An emergency stop button has to stand beside a 30 mm square slotted post at the rear of a bomb disposal robot, facing up, with its seat 28 mm below the post's top. The button needs a 22 mm panel hole, has a head 40 mm across, and reaches 46 mm below its panel, with its lead below that. A gloved hand needs at least 45 mm of free space all round the head. The post's side slot takes M6 nuts at any height, and a large upright plate lies flat against the post's rear face. Allow for a blow of 250 N on the button, in all weathers; 100 a year.

Free space decides where the button goes. The upright plate lies 15 mm behind the slot's line. With the button 55 mm ahead of that line and 59 out from the post's side, its head has 50 mm of air to the plate and 51 to the post's corner.

One bent sheet reaches there: a leg on the post and a flat seat on top. A blow of 250 N at 59 mm bends the corner with 14.8 N m. I choose 4 mm steel and make the bend 90 mm long, so the stress is 14,800 / (90 x 4² / 6) = 62 MPa.

The leg is 26 wide at its lower end, and widens toward the top to meet the full length of the bend. Two M6 screws, 22 and 60 mm below the seat, keep it from turning on the slot. The seat's outer corners have 15 mm radii. It is laser-cut, tumbled and powder coated.

The model, in CadQuery:

```python
"""Stop bracket. Its leg lies on x = 0, and the button stands on z = 0."""

import cadquery as cq

CLEAR = {3: 3.4, 4: 4.5, 5: 5.5, 6: 6.6, 8: 9}  # ISO 273 clearance holes
SWITCH_HOLE = 22.3
POST = (30, 6.2, 3, 9.75, 17, 5, 3.5)
STOP_AT = (59, 55)
STOP_SEAT = 22
STOP_T = 4
STOP_LEG = 72
STOP_SCREWS = [(0, -22), (0, -60)]

(x, y), half = STOP_AT, POST[0] / 2 - 2
length, width = x + STOP_SEAT, y + STOP_SEAT

# The bent sheet
sheet = (
    cq.Workplane("XZ", origin=(0, width, 0))
    .polyline([(0, 0), (length, 0), (length, -STOP_T), (STOP_T, -STOP_T), (STOP_T, -STOP_LEG), (0, -STOP_LEG)])
    .close()
    .extrude(width + half)
    .edges(cq.selectors.NearestToPointSelector((STOP_T, (width - half) / 2, -STOP_T)))
    .fillet(STOP_T)
    .edges("|Y and <X and >Z")
    .fillet(2 * STOP_T)
)

# Its outline seen along x
side = (
    cq.Workplane("YZ")
    .polyline([(-half, 0), (-half, -STOP_LEG), (half, -STOP_LEG), (width, -STOP_SEAT), (width, 0)])
    .close()
    .extrude(length)
    .edges("|X and (not >Z)")
    .fillet(5)
)

# Its outline seen from above
top = (
    cq.Workplane("XY")
    .polyline([(0, -half), (STOP_SEAT, -half), (length, y - STOP_SEAT), (length, width), (0, width)])
    .close()
    .extrude(-STOP_LEG)
    .edges(cq.selectors.NearestToPointSelector((STOP_SEAT, -half, -STOP_LEG / 2)))
    .fillet(5)
    .edges("|Z and >X")
    .fillet(15)
)

switch_hole = cq.Workplane("XY").center(x, y).circle(SWITCH_HOLE / 2).extrude(-STOP_LEG)
screw_holes = cq.Workplane("YZ").pushPoints(STOP_SCREWS).circle(CLEAR[6] / 2).extrude(length)

result = sheet.intersect(side).intersect(top).cut(switch_hole).cut(screw_holes)
```
